Under a toy quadcopter an infrared diode looks at the floor, and a receiver 25.6 mm away listens for the echo. This piece sets the diode's height and keeps its light out of the body and away from the receiver. Measured up from the body's underside, the floor is 1.1 mm thick with a 5.0 mm hole, and the circuit board's lower face is at 13.8 mm. The diode is 3.0 mm across and 5.3 mm long. Its two 0.4 mm square legs, 2.54 mm apart, run up into the board and are soldered there. A battery's flat side can come within 2.5 mm of the diode's axis. 500,000 a year are needed.

Nothing here needs a fastener, because the diode's soldered legs can hold the sleeve against the board. I mould it in PP coloured dark grey with carbon black, which stops the infrared light; many other dark colourants let it through.

It is 13.7 mm long, so it fills the height from underside to board with 0.1 mm to spare. The outside is 4.7 mm at the mouth and drafts out to just under 5.0 mm at the board. That passes the floor's hole and just clears the battery, with only a few hundredths of a millimetre left when the battery lies hard over.

From below, a pocket goes in 6.3 mm, and is 3.15 mm across at its end. The diode's base stops at its end, which leaves the 5.3 mm package 1.0 mm inside the mouth. That shade cuts the light going straight across to the receiver. Above the pocket, a slot of 3.05 x 1.1 mm passes both legs and widens slightly toward the board, so its core draws out. A small chamfer leads the mouth into the hole.

PP shrinks tight onto a straight core 6.3 mm long, so the pocket has a draft of 0.6° a side, which opens it to 3.28 mm at the mouth. Just above the chamfer the wall is still 0.7 mm thick.

CAD program (CadQuery, mm):

```python
"""Emitter sleeve, mouth down at z = 0, the level of the body's underside.

TUB_Z (that underside), DOWN_TIP_Z and BOARD_Z are heights above the ground on which the toy stands, 2.8 lower.
"""

from math import radians, tan
import cadquery as cq

SEAT_DRAFT = 0.6  # degrees
LEAD_IN = 0.3
TUB_Z = 2.8
DIODE_L = 5.3
DOWN_TIP_Z = (3.8, 1)  # the emitter is shaded; the receiver's dome stands out under the tub, where echoes from the sides graze it
SLEEVE_D = 4.7
SLEEVE_END_PLAY = 0.1
POCKET_D, LEG_SLOT = 3.15, (3.05, 1.1)  # for a T-1 package and its legs
BOARD_Z = 16.6
EMITTER_Z = DOWN_TIP_Z[0] + DIODE_L
SLEEVE_L = BOARD_Z - SLEEVE_END_PLAY - TUB_Z


def lean(height, draft=SEAT_DRAFT):
    return height * tan(radians(draft))


def facing_down(z):
    return cq.Plane(origin=(0, 0, z), xDir=(1, 0, 0), normal=(0, 0, -1))


def turned(section):
    """A solid of revolution about z, from the corners (r, z) of its section."""
    return cq.Workplane("XZ").polyline(section).close().revolve(360, (0, 0, 0), (0, 1, 0))


def post(d, z0, z1, draft=SEAT_DRAFT):
    """A round post from its root at z0 to its tip at z1, where it is d across."""
    return turned([(0, z0), (d / 2 + lean(abs(z1 - z0), draft), z0), (d / 2, z1), (0, z1)])


depth = EMITTER_Z - TUB_Z

leg_slot = (
    cq.Workplane(facing_down(SLEEVE_L))
    .slot2D(*(size + 2 * lean(SLEEVE_L - depth) for size in LEG_SLOT), angle=90)
    .extrude(SLEEVE_L - depth + 0.1, taper=SEAT_DRAFT)
)

result = (
    post(SLEEVE_D, SLEEVE_L, 0)
    .faces("<Z")
    .edges()
    .chamfer(LEAD_IN)
    .cut(post(POCKET_D, 0, depth))  # widens toward the mouth, so that its core draws out
    .cut(leg_slot)
)
```
